The loader stands on four levelling screws, and each needs a pad between it and a concrete floor. The pad also keeps the machine from sliding, held by one M16 floor anchor.

Take the screw's axis as datum. The screw ends in a pilot 10 in diameter and 6 long, below a 24 mm hexagon that bears on the pad. A foot tube overhead covers everything within 50 mm of the axis on either side, so the anchor and its 24 mm nut must go in beyond it. The pad may be turned about the screw on site to miss pipes or joints.

Laden, the machine weighs 14.5 kN; on an uneven floor two pads may carry it all. Coolant reaches the floor. We need 800 a year.

The pad spreads 7.3 kN and gives the anchor a place clear of the tube. A flat S235 plate does both, laser-cut with its holes, tumbled and painted.

It is 8 thick, so the 6 mm pilot sits in its 11 mm hole without touching the floor. The hole lies 28 from one end. Counting only the 56 x 55 area centred on the screw, the floor sees 7,260 / 3,080 = 2.4 MPa, which concrete bears easily.

The plate runs on to 142 on the other side. There a slot 17.5 wide and 36 long lets the anchor stand up to 69 from the screw. With the pad square to the tube, that is 19 beyond the tube's edge, while the nut's corners need 14. The round pilot hole lets the pad turn, by up to about 20 degrees if it is to be anchored.

CAD program (build123d, mm):

```python
"""Anchor pad."""

from build123d import *

CLEAR = {3: 3.4, 4: 4.5, 5: 5.5, 6: 6.6, 8: 9, 10: 11, 16: 17.5}
PAD_W = 55
PAD_LENGTH = 170
PAD_T = 8
PAD_BACK = 28
PAD_ANCHOR = 60

with BuildPart() as part:
    with BuildSketch():
        with Locations((0, PAD_BACK - PAD_LENGTH / 2)):
            RectangleRounded(PAD_W, PAD_LENGTH, 3)
        Circle(CLEAR[10] / 2, mode=Mode.SUBTRACT)  # takes the levelling screw's pilot
        with Locations((0, -PAD_ANCHOR)):
            SlotOverall(36, CLEAR[16], rotation=90, mode=Mode.SUBTRACT)  # for a floor anchor
    extrude(amount=PAD_T)

result = part.part
```
